This is the top of an outdoor robot: it closes the hull against rain and carries up to 100 kg of sensors. Take the middle of its underside as datum, x across and y along. It lies on two rails whose outer faces are 428 mm apart, with M5 threads at x ±206 and y 0, ±165 and ±330. Inside the rails the hull's 3 mm side edges are centred on x ±192.5. At the ends the hull closes with level strips from y ±325 to ±366, on which screw heads 2.2 mm high stand at x ±120, y ±336. Sensor plates are drilled for M5 on an 80 mm square grid and always span two rows. Their cables go down through the deck, mostly at the rear. 200 a year.

Threads need depth only along the grid rows, so the deck is 15 mm 6061-T6 plate, milled out between them. Nine pockets 11.5 mm deep leave a 3.5 mm skin and 22 mm ribs under the rows, and take 6 kg out of 12.8. The end pockets also clear the screw heads.

The M5 threads are 10 mm deep and blind, so no water gets in. Four 70 × 12 mm cable slots take the place of grid holes, three at the rear and one at the front left; each has a ledge 8 mm down that holds a rubber seal.

The worst rib is one cut by a slot. With half the load at its middle, 490 N × 388/4 over 375 mm³ gives 127 MPa, against a yield of about 240.

A groove 4 mm wide and 2.3 deep holds a 3 mm sealing cord over the hull's edges. Ten countersunk holes keep the screws flush under sensor plates.

CAD program (build123d, mm):

```python
"""Deck."""

from build123d import *

DOWN = (Align.CENTER, Align.CENTER, Align.MAX)
SIDES = (-1, 1)


def shifted_up(points, z):
    return [(x, y, z) for x, y in points]


PITCH = {3: 0.5, 4: 0.7, 5: 0.8, 6: 1, 8: 1.25}
CLEAR = {3: 3.4, 4: 4.5, 5: 5.5, 6: 6.6, 8: 9}
TAP_DRILL = {3: 2.5, 4: 3.3, 5: 4.2, 6: 5, 8: 6.8}
SUNK_HEAD = {5: 11.2, 8: 17.9}
HULL_W = 388
HULL_T = 3
RAIL_W = 20
DECK_W, DECK_L, DECK_T, DECK_R = HULL_W + 2 * RAIL_W, 736, 15, 3
DECK_CHAMFER = 1
GRID = 80  # payload pattern, M5
CABLE_SLOTS = [(-GRID, -2.5 * GRID), (0, -2.5 * GRID), (GRID, -2.5 * GRID), (-GRID, 1.5 * GRID)]
SLOT_L, SLOT_W, SLOT_DEPTH, SLOT_LEDGE = 70, 12, 8, 1.5
GRID_HOLES = [(i * GRID, (j - 3.5) * GRID) for j in range(8) for i in range(-2, 3) if (i * GRID, (j - 3.5) * GRID) not in CABLE_SLOTS]
GRID_THREAD = 10
DECK_POCKETS, POCKET_L, POCKET_W, POCKET_DEPTH, POCKET_R = 9, 376, 58, 11.5, 12
CORD_PATH = (HULL_W - HULL_T, 712, 10)
CORD_GROOVE = (4, 2.3)
DECK_SCREW_X = 206
DECK_SCREW_Y = [165 * k for k in range(-2, 3)]
DECK_SCREWS = [(s * DECK_SCREW_X, y) for s in SIDES for y in DECK_SCREW_Y]


def bore(d, depth):
    Cylinder(d / 2, depth, align=DOWN, mode=Mode.SUBTRACT)


def drill_depth(d, thread):
    return thread + 1.5 * PITCH[d] + 0.2


def tapped(d, thread):
    bore(d, thread)
    bore(TAP_DRILL[d], drill_depth(d, thread))


def countersunk(d, depth):
    bore(CLEAR[d], depth)
    Cone(CLEAR[d] / 2, SUNK_HEAD[d] / 2 + 0.1, (SUNK_HEAD[d] - CLEAR[d]) / 2 + 0.1, align=DOWN, mode=Mode.SUBTRACT)


with BuildPart() as deck:
    with BuildSketch():
        RectangleRounded(DECK_W, DECK_L, DECK_R)
    extrude(amount=DECK_T)
    chamfer(deck.faces().sort_by(Axis.Z)[-1].edges(), DECK_CHAMFER)
    with BuildSketch():  # pockets between the ribs
        with GridLocations(0, GRID, 1, DECK_POCKETS):
            RectangleRounded(POCKET_L, POCKET_W, POCKET_R)
    extrude(amount=POCKET_DEPTH, mode=Mode.SUBTRACT)
    with BuildSketch():  # groove of the sealing cord
        for way, mode in ((1, Mode.ADD), (-1, Mode.SUBTRACT)):
            RectangleRounded(CORD_PATH[0] + way * CORD_GROOVE[0], CORD_PATH[1] + way * CORD_GROOVE[0], CORD_PATH[2] + way * CORD_GROOVE[0] / 2, mode=mode)
    extrude(amount=CORD_GROOVE[1], mode=Mode.SUBTRACT)
    for ledge, depth in ((0, SLOT_DEPTH), (SLOT_LEDGE, DECK_T)):
        with BuildSketch(Plane.XY.offset(DECK_T)):
            with Locations(CABLE_SLOTS):
                SlotOverall(SLOT_L - 2 * ledge, SLOT_W - 2 * ledge)
        extrude(amount=-depth, mode=Mode.SUBTRACT)
    with Locations(shifted_up(GRID_HOLES, DECK_T)):  # blind, so that no water gets in
        tapped(5, GRID_THREAD)
    with Locations(shifted_up(DECK_SCREWS, DECK_T)):
        countersunk(5, DECK_T)

result = deck.part
```
